A forged eye, 44 mm thick with a 50 mm bore, pulls on a steel pin of 39.94 mm in a robot's lower arm. It needs a bearing between the two. The eye sits in a slot 50 mm wide, whose iron cheeks it must not rub. The pull is up to 30.7 kN and never reverses. The eye rocks on the pin through as much as 170°, at about 0.05 m/s of sliding speed, and grease arrives through a hole in the pin. Dust gets in. The yearly quantity is 3,000.

High load, slow rocking and grease suit a plain bush. Phosphor bronze is turned from tube.

Over the full length the pressure is 30,700 / (40 x 48) = 16 MPa, comfortable for greased bronze. The bush is 48 mm long in an eye of 44, so it stands out 2 mm on each side. Bronze, not forged steel, then meets the slot's cheeks, with 1 mm of room at each end.

The outside is 50.09 mm, which holds it in the eye by a press fit. Pressing closes the bore by about 0.07 mm, so it is turned to 40.07 mm and ends at 40.0. The pin is left with 0.06 mm to turn in, and the bush needs no reaming after assembly. Both ends have a lead-in, outside for pressing and inside for the pin.

The part in CadQuery (millimetres):

```python
"""Eye bush."""

import cadquery as cq

lead = 0.5  # a lead-in on each edge
tight = 0.09
bush_closes = 0.07  # a bush's bore is turned so much larger, and loses it as it is pressed in

result = (
    cq.Workplane("XY")
    .circle((50 + tight) / 2)
    .circle((40 + bush_closes) / 2)
    .extrude(48)
    .faces("|Z")
    .edges()
    .chamfer(lead)
)
```
